Please design the short rail that ties the two long sides of an exhibit's base frame together at each end. The long rails are 30 mm square steel tubes, and their facing sides are 228 mm apart. Your rail must stay flush with them above, below and outside.

An end panel is screwed to its outer face with two M5 screws, 80 mm either side of the middle and at mid-height. The panel has to sit flat and come off many times. On the lower pair, a thin steel oil pan is joined to the inner face and must be tight there.

The worst load is handling: half of a 70 kg machine, about 350 N, lifted at the rail's middle. It stands indoors. We need 12 a year.

Square tube, 30 x 30 x 3 in S235, matches the long rails on every face and welds to them and to the oil pan. It is sawn square to 228 mm, with no end shaping.

Lifting gives 350 N x 228 / 4 = 20 N m. On about 2,500 mm³ of section modulus that is 8 MPa, so strength doesn't set the size. The 3 mm wall is there for welding and for the panel's fixings.

Tapped directly, that wall would hold fewer than four M5 threads, too few for a panel that comes off often. I use steel rivet nuts instead, in two 7 mm holes 80 mm either side of the middle. The holes go through the outer wall only, so the inner face stays whole for the oil pan. Each is countersunk to 8.4 mm, which lets the nut's head lie flush and the panel sit flat. A jig places both holes.

The part in FreeCAD (millimetres):

```python
"""Cross rail."""

import FreeCAD as App
import Part
from FreeCAD import Vector

DECK_T = 15
DECK_REAR = -120
DECK_FRONT = 185
PANEL_T = DECK_T
REAR_T = 2
FRAME, FRAME_WALL, FRAME_R = 30, 3, 4  # square tube
FRAME_REAR, FRAME_FRONT = DECK_REAR + REAR_T, DECK_FRONT - PANEL_T
FRAME_GAP = FRAME_FRONT - FRAME_REAR - 2 * FRAME
END_SCREW = 80
RIVET_NUTS = {4: (6, 3.5, 8.5), 5: (7, 4.5, 10), 8: (11, 5, 14)}  # hole, depth to the thread, length as set


def rivet_hole(at, d, wall, along):
    hole = RIVET_NUTS[d][0]
    sink = hole + 1.4
    bore = Part.makeCylinder(hole / 2, 2 * wall, at, along)
    mouth = Part.makeCone(sink / 2, hole / 2, (sink - hole) / 2, at, along)
    return [bore, mouth]


def rounded_bar(length, width, height, radius):
    bar = Part.makeBox(length, width, height, Vector(-length / 2, -width / 2, -height / 2))
    long_edges = [e for e in bar.Edges if e.BoundBox.XLength > length / 2]
    return bar.makeFillet(radius, long_edges)


def tube(length, width, height, wall, radius):
    outside = rounded_bar(length, width, height, radius)
    # the inside runs past both ends
    inside = rounded_bar(length + 2, width - 2 * wall, height - 2 * wall, radius - wall)
    return outside.cut(inside)


length = FRAME_GAP

part = tube(length, FRAME, FRAME, FRAME_WALL, FRAME_R)
for x in (-END_SCREW, END_SCREW):
    for cutter in rivet_hole(Vector(x, -FRAME / 2, 0), 5, FRAME_WALL, Vector(0, 1, 0)):
        part = part.cut(cutter)

result = part.removeSplitter()
Part.show(result)
```
